At one end of a painting machine's base, this part is to keep most of the drifting lacquer overspray out of the space under the turntable, where gearmotors and cables hang. It stands on a flat steel deck that ends, 540 mm from the machine's upright axis, in two tongues, each 90 mm wide and 510 mm over both, with four M8 threads 522 mm from that axis, at 185 and 235 mm to each side of the middle; wheels under the turntable sweep past from 410 mm above the deck. On each tongue, 480 mm from the axis, a levelling foot's nut stands on a 37 mm washer. The turntable is at least 1010 mm across, and its underside is 450 mm above the deck. The table top being sprayed turns off to one side, its middle 1758 mm out that way and 410 mm toward this end. On that side a gearmotor hangs 258 to 473 mm from the middle, and reaches 576 mm toward this end. The part carries only its own weight, gets wiped down with thinner, and 40 are needed a year.

A screen with no load but its own weight can be bent sheet. I take 3 mm S235, laser-cut, bent, and painted against thinner and lacquer. One sheet as wide as the deck, 510 mm, and 304 mm high would cover only about a third of this end. It would leave the side toward the spraying open, with a gearmotor wholly beyond the sheet's edge. So the end sheet is 755 mm wide and reaches 500 mm from the middle on that side, where a side sheet is welded to it.

The foot lies flat on the deck and takes four M8 screws through 9 mm holes. It begins 503 mm from the axis, 4.5 mm clear of the levelling feet's washers. It runs out past the deck's end to 648 mm from the axis. From there the wall leans out to 705 mm, rises, and leans back in to 600 mm at its top, 390 mm above the deck. That leaves 20 mm under the passing wheels, and the gearmotor can be lowered in 21 mm behind the top edge. The top edge also stays outside the screws at 522 mm, so a long key reaches them straight from above.

The side sheet's wall stands 500 mm from the middle, 24 mm clear of the gearmotor. It is 385 mm high, and runs from the end sheet to 540 mm toward the other end. Its foot spans the 245 mm to the deck, with notches for the levelling feet's washers and the pedestal's legs. It takes four more M8 screws, 235 mm from the middle, at 110 and 340 mm to each side of the axis; I ask the deck's designer for these four threads. With the end sheet's overhang, about 20 kg hangs beyond the deck's edge on that side, on average 190 mm out. These four screws, 20 mm inside that edge, would hold it alone with about 470 N each, which is little for an M8. The whole shield weighs about 28 kg, so two people fit it.

Outside the welded corner the sheets' edges are broken by 0.3 mm, as hands wipe along them. At the corner, the end of the side sheet's foot and the wall's lower edge past it are drawn sharp; they are broken with a file before painting. Spray can still drift round the shield's two ends and over the top; this is a screen, not an enclosure. But it covers the side toward the spraying to 385 of its 450 mm, and about 65% of this end, and so keeps most of the spray out.

CAD program (CadQuery, mm):

```python
"""Drive shield, a screen against overspray for the gearmotors under the turntable."""

import math
import cadquery as cq

CLEAR = {3: 3.4, 4: 4.5, 5: 5.5, 6: 6.6, 8: 9, 10: 11, 12: 13.5, 20: 22}  # ISO 273 medium
EDGE_BREAK = 0.3  # on cut edges that a hand meets
RAIL_W = 90
RAIL_X = 210
SHIELD, SHIELD_T, SHIELD_SCREWS = [(503, 0), (648, 0), (705, 85), (700, 208), (600, 390)], 3, [(x, 522) for x in (-235, -185, 185, 235)]  # y, z over the deck
SIDE_X, SIDE_ENDS, SIDE_H, SIDE_FOOT = -500, (-540, 500), 385, -220  # the side sheet: its wall, its foot's two ends, its height, and how far the foot reaches on to the deck
SIDE_FRONT = [(651.5, 8), (703.5, 86), (698.5, 208), (598.5, 390)]  # y, z: the wall's front edge ends within the end sheet's thickness, where it is welded
SIDE_SCREWS = [(-235, y) for y in (-340, -110, 110, 340)]
SIDE_NOTCHES, NOTCH_L, NOTCH_W = (-500, -210, 210, 450), 120, 22  # clear of the levelling feet's washers and the pedestal's legs


def bent(path, thick, radius):
    """The section of a bent sheet that lies to the left of a path with left turns; radius is the inner one."""
    ways = [(cq.Vector(*b) - cq.Vector(*a)).normalized() for a, b in zip(path, path[1:])]
    left = []
    for (x, y), a, b in zip(path, ways[:1] + ways, ways + ways[-1:]):
        shift = thick / (1 + a.dot(b))
        left.append((x - (a.y + b.y) * shift, y + (a.x + b.x) * shift))
    section = cq.Sketch().polygon([*path, *left[::-1], path[0]])
    for corners, r in ((path[1:-1], radius + thick), (left[1:-1], radius)):
        for x, y in corners:
            section.reset().vertices(cq.selectors.NearestToPointSelector((x, y, 0))).fillet(r)
    return section.reset()


def holes(points, d):
    """Cutters for plain holes through a sheet that lies on the deck."""
    return cq.Workplane("XY").pushPoints(points).circle(d / 2).extrude(SHIELD_T)


def drive_shield_blank():
    return (
        cq.Workplane("YZ", origin=(SIDE_X, 0, 0))
        .placeSketch(bent(SHIELD, SHIELD_T, SHIELD_T))
        .extrude(RAIL_X + RAIL_W / 2 - SIDE_X)
        .cut(holes(SHIELD_SCREWS, CLEAR[8]))
    )


def side_sheet():
    """The sheet toward the spraying. Past the end of its foot the wall runs on to the end sheet."""
    far, near = SIDE_ENDS
    contour = (
        cq.Workplane("YZ")
        .polyline([(far, -1), (near, -1), (near, SIDE_FRONT[0][1]), *SIDE_FRONT, (far, SIDE_FRONT[-1][1])])
        .close()
        .extrude(-2 * SIDE_X, both=True)
    )
    notches = (
        cq.Workplane("XY")
        .pushPoints([(SIDE_FOOT, y) for y in SIDE_NOTCHES])
        .box(2 * NOTCH_W, NOTCH_L, 4 * SHIELD_T)
    )
    side = (
        cq.Workplane("XZ")
        .placeSketch(bent([(SIDE_X, SIDE_H), (SIDE_X, 0), (SIDE_FOOT, 0)], SHIELD_T, SHIELD_T))
        .extrude(SHIELD[2][0], both=True)
        .intersect(contour)
        .cut(notches)
    )
    end = side.faces("<Y").edges().vals()
    top = side.edges("|Y and >Z").vals()
    foot = [edge for edge in side.edges().vals() if edge.Center().x > SIDE_FOOT - NOTCH_W - 1 and abs(edge.Center().z - SHIELD_T / 2) > 1]
    return side.newObject([*end, *top, *foot]).chamfer(EDGE_BREAK).cut(holes(SIDE_SCREWS, CLEAR[8]))


piece = drive_shield_blank()
sides = piece.faces("|X").edges().vals()
ends = [edge for edge in piece.edges("|X").vals() if min(math.dist((edge.Center().y, edge.Center().z), end) for end in (SHIELD[0], SHIELD[-1])) < 2 * SHIELD_T]
piece = piece.newObject([*sides, *ends]).chamfer(EDGE_BREAK)

result = piece.union(side_sheet())  # welded along the corner
```
